Four wheels carry a pool robot's two rubber tracks; the front two are also driven and pass power to a brush. 80,000 a year, in gritty pool water. Measure along the axis outward from the track's inner edge, in mm.

- Bush, pressed in: 24 across, tapering 0.75° a side outward, z = -2.5 to 30.7.
- Track: 35 wide, 60 N of tension on the axle. Its teeth point inward, 2.2 high, tips on radius 69.2, 92 to a turn. It must not walk toward the hull.
- Driving gear: 24 teeth, module 1.5, 20°, 46.5 from the axis, z = -2.5 to 4.6; its screw head reaches z = 9. It turns the wheel with 2 N m, and 4 N m at peak.
- Brush gear: 14 teeth, 54 from the axis, same width.
- Outer cover: skirt of radius 66.1, with a snap bead of 66.6 at z = 31 to 32, and two opposite slots 2.5 wide to turn with the wheel.
- A 6 mm screwdriver must reach screws 52.3 from the axis behind the wheel.

Both gears sit inside the wheel's radius, so the wheel can carry an internal ring: 1.5 × (24/2) + 46.5 = 64.5 pitch radius, or 86 teeth. I mould the ring in one piece with the wheel, in acetal, which runs wet without grease. Only the front wheels use it, but one mould then serves all four.

At 2 N m a tooth takes 2 / 0.0645 = 31 N; over 7.1 of width that is about 6 MPa. At the peak of 4 N m it takes 62 N, or about 12 MPa, which is about half of what acetal teeth bear for long.

Outside, 92 teeth mesh with the track. The rim tapers 0.55°, which leads the track toward a flange of radius 73.5 on the hull side.

The web is 3 thick and starts 0.9 outside the gears. A ring-shaped step of 4.5 carries it over the idler's screw head with 1 to spare. Eight ribs on its outer face stiffen it.

Near the rim's outer edge a shallow bead holds the cover and is stripped from the mould, and two keys drive it. Four 8 holes let a screwdriver through.

The part in CadQuery (millimetres):

```python
"""Wheel. All four are alike; the ring gear works in the front ones. The rim's draft leads the track toward the flange."""

import math
import cadquery as cq

WHEELBASE = 190
AXLE_X = WHEELBASE / 2
AXLE_Z = 82
TRACK_Y = (150, 185)
TOOTH_PITCH = 5  # inner teeth of the track, along the middle of its back, when it is on the wheels
WHEEL_TEETH = 92
PITCH_R = WHEEL_TEETH * TOOTH_PITCH / math.tau
TOOTH_H, BELT_T = 2.2, 3.6
BELT_R = (PITCH_R - BELT_T / 2, PITCH_R + BELT_T / 2)
SKIRT_SCREW_X, SKIRT_SCREW_Z = (-120, -70, 70, 120), 128
MODULE = 1.5
RING_TEETH = 86
IDLER_TEETH = 24
GEAR_Y = (147.5, 154.6)
IDLER_R = MODULE * (RING_TEETH - IDLER_TEETH) / 2
STUB_END_Y = 181
BUSH_D = 24
PLAY = 0.3  # running fits between mouldings
SEAT_DRAFT = 0.75  # of moulded axles and the bores that run on them
CHEEK_R = 73.5


def slope(degrees):
    return math.tan(math.radians(degrees))


def less(depth):
    """What a moulded seat loses in radius over that depth."""
    return depth * slope(SEAT_DRAFT)


def polar(radius, degrees):
    return radius * math.cos(math.radians(degrees)), radius * math.sin(math.radians(degrees))


def turned(profile):
    """A closed line of (radius, z) revolved about Z."""
    return cq.Workplane("XZ").polyline(profile).close().revolve(360, (0, 0, 0), (0, 1, 0))


def around(body, count, start=0):
    """Copies of a body, evenly turned about Z."""
    return cq.Workplane("XY").polarArray(0, start, 360, count).eachpoint(lambda place: body.val().moved(place))


def gear_outline(plane, teeth, addendum, dedendum, backlash):
    """Involute teeth of 20 degrees, the first on +X."""
    pitch = MODULE * teeth / 2
    base, tip, root = pitch * math.cos(math.radians(20)), pitch + addendum * MODULE, pitch - dedendum * MODULE
    middle = (root + tip) / 2

    def involute(r):
        a = math.acos(base / r)
        return math.tan(a) - a

    def half(r):
        return math.degrees((math.pi * MODULE / 2 - backlash) / (2 * pitch) + involute(pitch) - involute(r))

    for k in range(teeth):
        def at(r, side):
            return polar(r, k * 360 / teeth + side * half(r))

        plane = plane.lineTo(*at(root, -1)) if k else plane.moveTo(*at(root, -1))
        plane = (
            plane.threePointArc(at(middle, -1), at(tip, -1))
            .lineTo(*at(tip, 1))
            .threePointArc(at(middle, 1), at(root, 1))
        )
    return plane.close()


TRACK_W = TRACK_Y[1] - TRACK_Y[0]
GEAR_Z = tuple(y - TRACK_Y[0] for y in GEAR_Y)
HUB_Z = STUB_END_Y - PLAY - TRACK_Y[0]
RIM_R = BELT_R[0] - TOOTH_H  # the tips of the track's teeth
RIM_BORE = 66.4
WEB_Z, WHEEL_WEB = GEAR_Z[1] + 0.9, 3
CHANNEL_H = 4.5  # the web steps out over the idler's screw
WHEEL_DRAFT = 0.55


def web_channel(out, z):
    """The section of the step in a wheel's web, from the level z, and wider by out."""
    return [
        (IDLER_R - 9 - out, z),
        (IDLER_R - 6.5 - out, z + CHANNEL_H),
        (IDLER_R + 10.5 + out, z + CHANNEL_H),
        (IDLER_R + 12 + out, z),
    ]


low, web, seat = GEAR_Z[0], WEB_Z, RIM_R + 0.15
top, hub = TRACK_W - 0.5, BUSH_D / 2

wheel = turned([
    (hub - less(0.5), low + 0.5),
    (hub + 0.5, low),
    (hub + 2.4, low),
    (hub + 2.6, web),
    *web_channel(0, web),
    (60, web),
    (60, low),
    (CHEEK_R, low),
    (CHEEK_R, -PLAY),
    (seat, -PLAY),
    (seat - top * slope(WHEEL_DRAFT), top),
    (RIM_BORE + 0.3, top),
    (RIM_BORE - 0.2, top - 2),
    (RIM_BORE + 0.3, top - 2.5),
    (RIM_BORE - 0.1, web + WHEEL_WEB),
    *web_channel(2, web + WHEEL_WEB)[::-1],
    (hub + 2.6, web + WHEEL_WEB),
    (hub + 2.3, HUB_Z),
    (hub - less(HUB_Z - low), HUB_Z),
])

# ring gear
ring = cq.Workplane("XY", origin=(0, 0, low)).circle(50)
wheel = wheel.cut(gear_outline(ring, RING_TEETH, 1.25, 0.7, -0.2).extrude(web - low))

# teeth for the track
tooth = (
    cq.Workplane("XY", origin=(0, 0, -PLAY))
    .polyline([(seat - 1, -1.7), (seat + TOOTH_H - 0.2, -0.85), (seat + TOOTH_H - 0.2, 0.85), (seat - 1, 1.7)])
    .close()
    .extrude(top - 1.5 + PLAY, taper=WHEEL_DRAFT)
)
wheel = wheel.union(around(tooth, WHEEL_TEETH, 180 / WHEEL_TEETH))

# ribs
rib = (
    cq.Workplane("XY", origin=(0, 0, web + 1))
    .moveTo((hub + 1.5 + RIM_BORE + 1) / 2, 0)
    .rect(RIM_BORE + 1 - (hub + 1.5), 2.3)
    .extrude(top - 8 - (web + 1), taper=SEAT_DRAFT)
    .cut(turned(web_channel(1, web + 0.9)))
)
wheel = wheel.union(around(rib, 8))

# keys for the cover
key = (
    cq.Workplane("XY", origin=(0, 0, web + 1))
    .moveTo(RIM_BORE - 0.6, 0)
    .rect(3.2, 2.6)
    .extrude(top - 3 - (web + 1), taper=SEAT_DRAFT)
)
wheel = wheel.union(around(key, 2, 90))

# a driver reaches the shells' screws through these
wheel = wheel.cut(
    cq.Workplane("XY", origin=(0, 0, web + CHANNEL_H))
    .polarArray(math.hypot(SKIRT_SCREW_X[-1] - AXLE_X, SKIRT_SCREW_Z - AXLE_Z), 22.5, 360, 4)
    .circle(8 / 2)
    .extrude(WHEEL_WEB)
)

result = wheel
```
